Between the two driven fingers of a prosthetic hand sits a spacer that turns with them. It also ends their stroke.

Datum: the fingers' pivot axis.
- The fingers' inner faces are 14.5 mm apart and must stay parallel when clamped.
- A 4 mm hardened dowel passes through at 12.5 mm radius, -12 degrees. It is already in place when this part goes on.
- An M3 clamping screw passes through at 12.5 mm, +26 degrees.
- At each end of the stroke the part strikes a fixed aluminium horn, 5 mm wide: on the dowel's side when shut, on the screw's side when open. The horns will be hollowed to match it, over about 3 mm.
- Stop force: up to 1.4 kN.
- Room: 4.5 mm round the dowel's and the screw's axes. The thumb's link also moves between the fingers, and its edge comes within 4.6 mm of the dowel's axis when the hand is open.
- 400 a year.

The stop force should go straight into the dowel or the screw, not bend the block. So its ends are half rounds of 4 mm radius, centred on those two axes, and straight flanks join them. The horns' matching hollows then spread 1.4 kN over 3 x 5 mm, or 93 MPa. 7075-T6 bears that well; a soft plastic spacer would not.

The radius leaves 2 mm of wall round the dowel and 2.3 mm round the screw, and stays inside the 4.5 mm of room. The dowel's hole is 4.02 mm, so the block slides on, with a lead-in at both mouths. The screw's hole has 3.4 mm, since the dowel locates the block; a hard stop at the open end can shift it by 0.2 mm before it bears on the screw.

Holes and outline are milled in one set-up, which keeps the ends true to the holes. The block is then turned over and faced to 14.5 mm, so that the fingers are clamped parallel.

The model, in FreeCAD:

```python
"""Knuckle block."""

import math

import FreeCAD as App
import Part
from FreeCAD import Vector

FINGER_PITCH = 19.5
SLIP = 0.02
BONE_T = 5
LINK_PIN_D = 4
KNUCKLE_T, KNUCKLE_R, TIE_R, DOWEL_ANGLE, TIE_ANGLE = FINGER_PITCH - BONE_T, 4, 12.5, -12, 26
CLEAR_M3 = 3.4
LEAD_IN = 0.3


def polar(r, angle, about=(0, 0)):
    return about[0] + r * math.cos(math.radians(angle)), about[1] + r * math.sin(math.radians(angle))


def heading(a, b):
    return math.degrees(math.atan2(b[1] - a[1], b[0] - a[0]))


def around(items):
    return zip(items, [*items[1:], items[0]])


def belt(*rounds):
    """The face inside a belt laid anticlockwise round circles (x, y, radius)."""
    out = [heading(a, b) - math.degrees(math.acos((a[2] - b[2]) / math.dist(a[:2], b[:2]))) for a, b in around(rounds)]
    edges = []
    for (a, b), (here, then) in zip(around(rounds), around(out)):
        edges.append(Part.LineSegment(Vector(*polar(a[2], here, a)), Vector(*polar(b[2], here, b))).toShape())
        edges.append(Part.Arc(*(Vector(*polar(b[2], here + (then - here) % 360 * k / 2, b)) for k in range(3))).toShape())
    return Part.Face(Part.Wire(edges))


DOWEL_AT, TIE_AT = polar(TIE_R, DOWEL_ANGLE), polar(TIE_R, TIE_ANGLE)


def bores(holes, thickness, lead=LEAD_IN):
    """Through holes (place, diameter) in a flat piece, with a lead-in on both faces."""
    tools = []
    for at, d in holes:
        tools.append(Part.makeCylinder(d / 2, thickness, Vector(*at)))
        tools.append(Part.makeCone(d / 2 + lead, d / 2, lead, Vector(*at)))
        tools.append(Part.makeCone(d / 2, d / 2 + lead, lead, Vector(*at, thickness - lead)))
    return tools


block = belt((*DOWEL_AT, KNUCKLE_R), (*TIE_AT, KNUCKLE_R)).extrude(Vector(0, 0, KNUCKLE_T))
block = block.cut(Part.makeCylinder(CLEAR_M3 / 2, KNUCKLE_T, Vector(*TIE_AT)))
for tool in bores([(DOWEL_AT, LINK_PIN_D + SLIP)], KNUCKLE_T):
    block = block.cut(tool)

result = block.removeSplitter()
Part.show(result)
```
